- Keeps a drone's removable wing panel from sliding off its centre wing. Another tube carries the bending.
- Datum: the seam between the two, on the pin's axis.
- Panel side: bonded in a 6 mm rib, from 0.5 outboard, with a 10.3 hole, and in a 2 mm rib at 33, with a 7.3 hole.
- Centre side: slides into a 10.3 hole, lengthened by 1 along the chord, in a rib and a block, together 24 deep.
- An M4 screw crosses the block from above, 13 inboard of the seam; its axis passes 5 beside the pin's axis.
- Pull: 115 N, when someone drags the 23 kg aircraft by its wing tip over grass.
- Fitted and parted before and after every flight day; 300 pins a year.

The crossing screw passes 5 mm beside the axis, so a groove can catch it, and a groove works however the pin is turned when it is glued in. That makes this a plain turned part from 10 mm bar, 60 mm long: 22 mm for the centre wing and 38 mm for the panel.

The groove is 4.5 mm wide round a 5 mm neck, centred 13 mm inboard of the seam. The screw's side comes within 3 mm of the axis. With the pin in the middle of its slot, the screw clears the neck by 0.5 mm and overlaps the pin's full diameter by 2 mm. At 115 N, pulling 4 mm off the axis, the neck sees about 43 MPa.

At the panel end the pin steps down to 7 mm for its last 5 mm. The shoulder stops on the thin rib, so glue-up needs no gauge for depth. Chamfers of 1 mm at both ends help it into its holes. Aluminium is enough, since the tube carries the wing's bending, and 6061-T6 yields only at about 240 MPa.

The part in CadQuery (millimetres):

```python
"""Lock pin. The lock screw passes through its groove, however the pin is turned.
z runs outboard from the pin's end in the centre wing; the seam lies at z = 22."""

import cadquery as cq

RIB_T = 2
SEAM_X = 577
PANEL_GAP = 0.5
OUTER_RIBS = (SEAM_X + PANEL_GAP, 610, 770, 875, 1015, 1125, 1260, 1398)
LOCK_PIN = (205, 10)
PIN_REACH = (22, 38)
LOCK_GROOVE = (5, 4.5)
LOCK_STUB = 7
LOCK_BLOCK = (553, SEAM_X - RIB_T, 195, 270)


def turned(profile):
    """A piece revolved about z from corners given as radius and height."""
    return cq.Workplane("XZ").polyline(profile).close().revolve(360, (0, 0, 0), (0, 1, 0))


LOCK_X = (LOCK_BLOCK[0] + LOCK_BLOCK[1]) / 2
LOCK_GROOVE_Z, LOCK_SHOULDER_Z = LOCK_X - SEAM_X + PIN_REACH[0], OUTER_RIBS[1] - SEAM_X + PIN_REACH[0]

radius, stub, length, neck = LOCK_PIN[1] / 2, LOCK_STUB / 2, sum(PIN_REACH), LOCK_GROOVE[0] / 2
z0, z1 = (LOCK_GROOVE_Z + s * LOCK_GROOVE[1] / 2 for s in (-1, 1))

result = turned([
    (0, 0), (radius - 1, 0), (radius, 1),
    (radius, z0), (neck, z0), (neck, z1), (radius, z1),
    (radius, LOCK_SHOULDER_Z), (stub, LOCK_SHOULDER_Z),
    (stub, length - 1), (stub - 1, length), (0, length),
])
```
